Of a camera ball that tilts between two arms, this is the left arm, with the fixed cap that completes the ball's 47 mm radius. From the ball's centre, y runs left along the tilt axis. The turning half ends at y 25, and a 4 mm pin on it, 22 mm from the axis, points where the camera looks and reaches y 29. The tilt motor, 28 mm across, ends at y 39 with three M2 threads on a 19 mm circle. The bridge that carries both arms ends at y 25.8, with screw holes 48.3 mm above the centre and 7 mm to each side. Tilt runs from 10 degrees up to 90 down and must be stopped just beyond. Four thin leads, together 3.6 mm wide, come down from the bridge. In a landing the arm takes about 210 N. We build 300 a year, for outdoor use.

Cap, arm, motor seat and stops lie within a few centimetres, so they are one PA12 print, painted black. A mould would not pay at 300 a year.

The cap is 1.5 mm thick and starts at y 25.8, which leaves 0.8 mm to the turning half. Inside it a 27 mm boss meets the motor at y 39, and its three screw heads are sunk. Two 5 mm posts catch the ball's pin. They stand 15 degrees past each end of the range, and with the thickness of pin and post the ball stops about 3 degrees beyond it.

The arm is 22 mm wide and 3.5 thick, with a groove of 5 x 2.3 mm for the leads. At the screw holes 48 mm² remain, where 210 N gives about 4 MPa of tension. The motor sits to one side of the arm and bends it as well, so a drop test has to prove it.

The part in build123d (millimetres):

```python
"""Motor cheek."""

import math
from build123d import *

BALL_R = 47
BALL_HALF = 25
BALL_WALL = 1.5
BALL_GAP = 0.8
TILT_RANGE = (-10, 90)
BRIDGE_Z = 49.5
TILT_MOTOR = (28, 14)
TILT_STOP_R, TILT_STOP_PAST = 22, 15          # the ball's pin meets the posts 3 degrees beyond the range
TILT_STATOR_CIRCLE = 19
CHEEK_SCREWS, CHEEK_ARM_T = [(-7, 48.3), (7, 48.3)], 3.5
LEFT = (0, 1, 0)
CUT, KEEP = Mode.SUBTRACT, Mode.INTERSECT


def sin(degrees):
    return math.sin(math.radians(degrees))


def cos(degrees):
    return math.cos(math.radians(degrees))


def circle_of(d, count, start=0):
    return [(d / 2 * cos(start + 360 * k / count), d / 2 * sin(start + 360 * k / count)) for k in range(count)]


def block(x0, x1, y0, y1, z0, z1, mode=Mode.ADD):
    add(Solid.make_box(x1 - x0, abs(y1 - y0), z1 - z0, Plane((x0, min(y0, y1), z0))), mode=mode)


def rod(a, b, d, mode=Mode.ADD):
    """A round boss or hole from a to b."""
    way = Vector(b) - Vector(a)
    add(Solid.make_cylinder(d / 2, way.length, Plane(a, z_dir=way)), mode=mode)


def lead_in(mouth, inward, d, size=0.4):
    """A chamfer at the mouth of a bore."""
    add(Solid.make_cone(d / 2 + size, d / 2 - 0.2, size + 0.2, Plane(mouth, z_dir=inward)), mode=CUT)


def rounded(points, r):
    wire = Wire.make_polygon(points)
    return Face(wire.fillet_2d(r, wire.vertices()))


def oblong(x0, x1, y0, y1, r):
    return rounded([(x0, y0), (x1, y0), (x1, y1), (x0, y1)], r)


def handed(hand):
    if hand < 0:
        mirror(about=Plane.XZ, mode=Mode.REPLACE)


BRIDGE_TOP = BRIDGE_Z + 3
CHEEK_Y = BALL_HALF + BALL_GAP
TILT_SEAT = BALL_HALF + TILT_MOTOR[1]
BEARING_Y = (27, 32)
BEARING_SEAT = 21.03


def sphere(r, mode=Mode.ADD):
    add(Solid.make_sphere(r).rotate(Axis.X, 90), mode=mode)


hand = 1

with BuildPart() as p:
    rod((0, CHEEK_Y + 0.7 if hand < 0 else TILT_SEAT, 0), (0, BALL_R, 0), 27)
    for a in (TILT_RANGE[0] - TILT_STOP_PAST, TILT_RANGE[1] + TILT_STOP_PAST) if hand > 0 else ():
        x, z = TILT_STOP_R * cos(a), -TILT_STOP_R * sin(a)
        rod((x, CHEEK_Y + 0.2, z), (x, BALL_R, z), 5)
    sphere(BALL_R - BALL_WALL / 2, KEEP)
    add(Solid.make_sphere(BALL_R).rotate(Axis.X, 90) - Solid.make_sphere(BALL_R - BALL_WALL).rotate(Axis.X, 90))
    split(bisect_by=Plane.XZ.offset(-CHEEK_Y), keep=Keep.BOTTOM)
    with BuildSketch(Plane.XZ.offset(-CHEEK_Y)):
        add(oblong(-11, 11, 34, BRIDGE_TOP, 2))
    extrude(amount=-CHEEK_ARM_T)
    block(-2.5, 2.5, CHEEK_Y, CHEEK_Y + 2.3, 30, BRIDGE_TOP, CUT)   # the leads come down this groove
    for x, z in CHEEK_SCREWS:
        rod((x, CHEEK_Y, z), (x, CHEEK_Y + CHEEK_ARM_T, z), 2.5, CUT)
    if hand > 0:
        for x, z in circle_of(TILT_STATOR_CIRCLE, 3, 30):
            rod((x, TILT_SEAT, z), (x, BALL_R, z), 2.4, CUT)
            rod((x, TILT_SEAT + 3, z), (x, BALL_R, z), 4.4, CUT)
    else:
        rod((0, CHEEK_Y, 0), (0, BEARING_Y[1], 0), BEARING_SEAT, CUT)
        lead_in((0, CHEEK_Y + 0.7, 0), LEFT, BEARING_SEAT)
        rod((0, CHEEK_Y, 0), (0, 43, 0), 18.5, CUT)
        block(-2.5, 2.5, BEARING_Y[1] + 1.5, 41, 0, 15, CUT)
    handed(hand)

result = p.part
```
